We need a holder for the rubber safety edge across the nose and tail of a driverless factory vehicle, 300 a year.

It sits on an upright steel flange, 571 mm long. Along a line 41 mm above the floor the flange has M4 threads 80 and 240 mm to each side of the middle, and a 7 mm hole in the middle for the edge's lead. Nothing may hang lower than 25 mm above the floor.

The bought edge is 570 mm long and 26 mm high. Its foot has a neck 11.6 mm wide and 1.5 mm high, then barbs 15 mm wide that taper to 12 mm over the next 3.5 mm. A groove 8.4 mm wide and 2.2 mm deep runs along the foot's end. The edge must clip in from the front and be replaceable.

The vehicle can push with about 900 N before its tyres slip. Floors are dry but dirty.

The rubber foot has one section along its whole length, so the holder can too. I saw it from an aluminium C profile, 6063-T6, drill it and anodise it black.

The profile is 26 mm high, like the edge, and 8 mm deep. Its mouth is 12 mm wide for the 11.6 mm neck. Behind lips 1.5 mm thick, the slot opens to 20 mm, so the 15 mm barbs can spring out and hold.

The slot is 4 mm deep. A button-head M4 screw stands 2.2 mm high in it, and the groove in the rubber foot passes over the head. The screws therefore need no countersinks, and the 2.5 mm back keeps its full thickness under them.

Four 4.5 mm holes match the flange, and a 7 mm hole in the middle passes the lead. A push on the rubber goes straight through the profile into the flange, so the screws only locate it. At 570 mm it ends with the rubber.

The part in CadQuery (millimetres):

```python
"""End bumper rail. It lies on its back: z = 0 meets the flange, y points up, and y = 0 is the screws' line, 41 above the floor."""

import cadquery as cq

CLEAR = {3: 3.4, 4: 4.5, 5: 5.5, 6: 6.6, 8: 9, 10: 11}  # clearance holes by thread
EDGE_H = 26
EDGE_RAIL_DEPTH, EDGE_RAIL_BACK, EDGE_RAIL_LIP, EDGE_RAIL_SLOT, EDGE_RAIL_MOUTH = 8, 2.5, 1.5, 20, 12
END_EDGE_L = 570
END_EDGE_SCREWS = (-240, -80, 80, 240)
LEAD_HOLE = 7


def edge_rail_outline():
    """The bumper rail's C section: (up, out)."""
    h, slot, mouth, lip = EDGE_H / 2, EDGE_RAIL_SLOT / 2, EDGE_RAIL_MOUTH / 2, EDGE_RAIL_DEPTH - EDGE_RAIL_LIP
    half = [(h, 0), (h, EDGE_RAIL_DEPTH), (mouth, EDGE_RAIL_DEPTH), (mouth, lip), (slot, lip), (slot, EDGE_RAIL_BACK)]
    return half + [(-y, z) for y, z in half[::-1]]


length = END_EDGE_L
screws = END_EDGE_SCREWS
lead_x = 0

rail = (
    cq.Workplane("YZ")
    .polyline(edge_rail_outline())
    .close()
    .extrude(length / 2, both=True)
    .copyWorkplane(cq.Workplane("XY", origin=(0, 0, EDGE_RAIL_DEPTH)))
    .pushPoints([(lead_x, 0)])
    .hole(LEAD_HOLE)
    .pushPoints([(x, 0) for x in screws])
    .hole(CLEAR[4])
)

result = rail
```
